An antenna blade has to stand on the right ear pod of a robot's head, leaning 16° outward. The pod is an upright plate 8 mm thick, with its inner face against a soft wig and the edges of its outer face chamfered by 2.5 mm. Above the pod's peg axis, which is the datum, its top edge slopes from 26 mm high at 8 mm ahead to 23.6 mm at 8 mm behind. A mortise 4 mm wide and 12 mm long opens in the middle of that edge and ends 12 mm above the datum. A round hub of 18 mm radius stands proud of the pod's outer face. The blade's foot is 8 mm thick and begins 32 mm above the datum, in the middle of the pod's thickness. The blade weighs about 50 g, with its centre some 68 mm up from its foot. The robot stands indoors; 20 clips a year.

The dead load is tiny: 0.5 N × 68 mm × sin 16° = 9 N mm. What matters is that the blade stands at the right angle and survives a knock while the wig is dressed.

The clip is a saddle below and a fork above, in one PA12 print. The saddle straddles the pod's edge with a cheek of about 1.9 mm on each side. A tenon of 3.7 × 11.7 mm fills the mortise to within 0.15 mm a side, so the joint resists tilting before any glue sets. The outer cheek stops 18.3 mm above the datum, clear of the hub. Behind it the pod's chamfer leaves a three-cornered gap 2.5 mm wide and high, to be filled with thick epoxy; below that the cheek laps the flat face by 3 to 5 mm. The inner cheek hangs about 2.5 mm clear of the wig, which curves away there.

The fork leans 16°, so the blade needs no angle of its own. Its slot is 8.2 mm wide and 16 mm deep for the 8 mm foot, between 1.9 mm walls. The clip is painted black and the pod and blade are white, so it shows as a dark band between them.

The model, in CadQuery:

```python
"""Right antenna clip."""

import cadquery as cq

BOND = 0.15  # glue line
FAR = 400  # beyond any piece
POD_T = 8
POD = ((-2, -42), (10, -40), (22, 4), (18, 22), (-20, 28), (-32, 6))  # (y, z) about its boss
ANTENNA_T = 8
ANTENNA_OUT = 16
ANTENNA_Z = 32
CLIP_Z = 13


def block(x0, x1, y0, y1, z0, z1):
    return cq.Workplane("XY", origin=(x0, y0, z0)).box(x1 - x0, y1 - y0, z1 - z0, centered=False)


def antenna_place(part):
    return part.rotate((0, 0, 0), (0, 1, 0), ANTENNA_OUT).translate((POD_T / 2, 0, ANTENNA_Z))


def antenna_clip():
    pod = (
        cq.Workplane("YZ", origin=(-BOND, 0, 0))
        .polyline([(y, z + BOND) for y, z in POD])
        .close()
        .extrude(POD_T + 2 * BOND)
    )
    return (
        block(-2, POD_T + 2, -8, 8, CLIP_Z, ANTENNA_Z - 2)  # a saddle over the pod's edge
        .cut(pod)
        .cut(block(POD_T, FAR, -9, 9, 0, 18.3))
        .union(block(POD_T / 2 - 2 + BOND, POD_T / 2 + 2 - BOND, BOND - 6, 6 - BOND, CLIP_Z - 1 + BOND, ANTENNA_Z - 3))  # tenon
        .union(antenna_place(block(-ANTENNA_T / 2 - 2, ANTENNA_T / 2 + 2, -8, 8, -4, 16)))
        .cut(antenna_place(block(-ANTENNA_T / 2 - 0.1, ANTENNA_T / 2 + 0.1, -9, 9, 0, 17)))
    )


result = antenna_clip().mirror("YZ")
```
